Inside each arm of a folding drone, wires and a spray hose lie in loose waves. When the arm folds they tug. Something at the arm's outer end has to hold them so that the tug doesn't reach their terminals.

The place for it is a bore of 50.2 mm in the motor's mount. The arm tube, 50 mm outside and 46 inside, stops 4 mm short of a shoulder whose opening is 46.8 mm. Through it pass two 6.5 mm power leads and a 3.9 mm signal cable, together in a braid, and on the rear arms a 12 mm hose as well. Beyond the shoulder the wires turn up to a controller and the hose turns down. Water and spray get in. We use 40,000 a year, one per arm.

The tube's end and the shoulder already make a 4 mm slot, so a flat disc, 4 mm thick, is trapped there without a fastener. It is 50.6 mm across in a 50.2 mm bore; that light squeeze holds it in place until the tube goes in.

EPDM is soft enough to bear on the leads without cutting their insulation, and it stands water. As the disc is flat, a steel-rule die cuts it from sheet and no mould is needed.

Two holes keep wires and hose apart. The wires' hole, 13.5 mm, sits 11 mm above the centre, because they leave upwards. Two 6.5 mm leads side by side fill its width, and the signal cable lies in the gap beside them. The hose's 12 mm hole is 9.5 mm below the centre. Nearly 8 mm of rubber is left between the two. Front and rear arms take the same disc; in front the lower hole stays empty.

By itself the disc guides wires and hose but doesn't hold them. The two leads take 13 mm of a 13.5 mm hole, a braid slides on its wires, and the hose's hole is no smaller than the hose, so a tug would run through to the terminals. A 4.8 mm cable tie is therefore drawn tight round the bare leads and signal cable, and on the rear arms another round the hose. Both go on the controller's side of the disc, placed so that they meet it before anything beyond comes taut. With a strap about 1.3 mm thick, the leads measure 15.6 mm across their tie and the hose 14.6 mm, and the ties' heads stand out further, so neither tie follows through its hole. They go on while the controller is still raised, because it covers the way in; as it is lowered, the leads slide back through the disc until their tie meets it.

The part in build123d (millimetres):

```python
"""Cable bush. A rubber disc between the tube's end and the seat's shoulder: it guides cable and hose, and stops the cable ties that keep the fold's pull off their ends."""

import math
from build123d import *

CUT = Mode.SUBTRACT


def sin(a): return math.sin(math.radians(a))


def tan(a): return math.tan(math.radians(a))


TUBE_BORE = 50.2
BUSH_D = TUBE_BORE + 0.4
BUSH_T = 4
CABLE_WAY = 11
HOSE_WAY = -9.5
HOSE_D = 12


def XY(z=0): return Plane.XY.offset(z)


def outline(points, r=0):
    """A face through corners (x, y) or (x, y, radius)."""
    spots, path = [Vector(p[0], p[1]) for p in points], []
    for k, p in enumerate(spots):
        radius = points[k][2] if len(points[k]) > 2 else r
        a, b = (spots[k - 1] - p).normalized(), (spots[(k + 1) % len(spots)] - p).normalized()
        half = a.get_angle(b) / 2
        path.append([p + a * radius / tan(half), p + (a + b).normalized() * (radius / sin(half) - radius), p + b * radius / tan(half)] if radius else [p])
    edges = [Edge.make_three_point_arc(*c) for c in path if len(c) == 3]
    edges += [Edge.make_line(a[-1], b[0]) for a, b in zip(path, path[1:] + path[:1]) if (a[-1] - b[0]).length > 1e-6]
    face = Face(Wire(edges))
    return face if face.normal_at().Z > 0 else -face


def spindle(profile, plane=Plane.XY):
    """A profile (radius, height) turned about the plane's normal."""
    return Location(plane) * Solid.revolve(Plane.XZ * outline(profile), 360, Axis.Z)


def peg(plane, at, d, height, draft=0):
    return spindle([(0, 0), (d / 2, 0), (d / 2 - abs(height) * tan(draft), height), (0, height)], Location(plane) * Pos(*at))


def bosses(plane, spots, d, height, draft=0): add([peg(plane, at, d, height, draft) for at in spots])


def punch(sized, thickness): add([peg(XY(), at, d, thickness) for at, d in sized], mode=CUT)


CENTRE = [(0, 0)]
BUSH_HOLES = [((0, CABLE_WAY), 13.5), ((0, HOSE_WAY), HOSE_D)]

with BuildPart() as bush:
    bosses(XY(), CENTRE, BUSH_D, BUSH_T)
    punch(BUSH_HOLES, BUSH_T)

result = bush.part
```
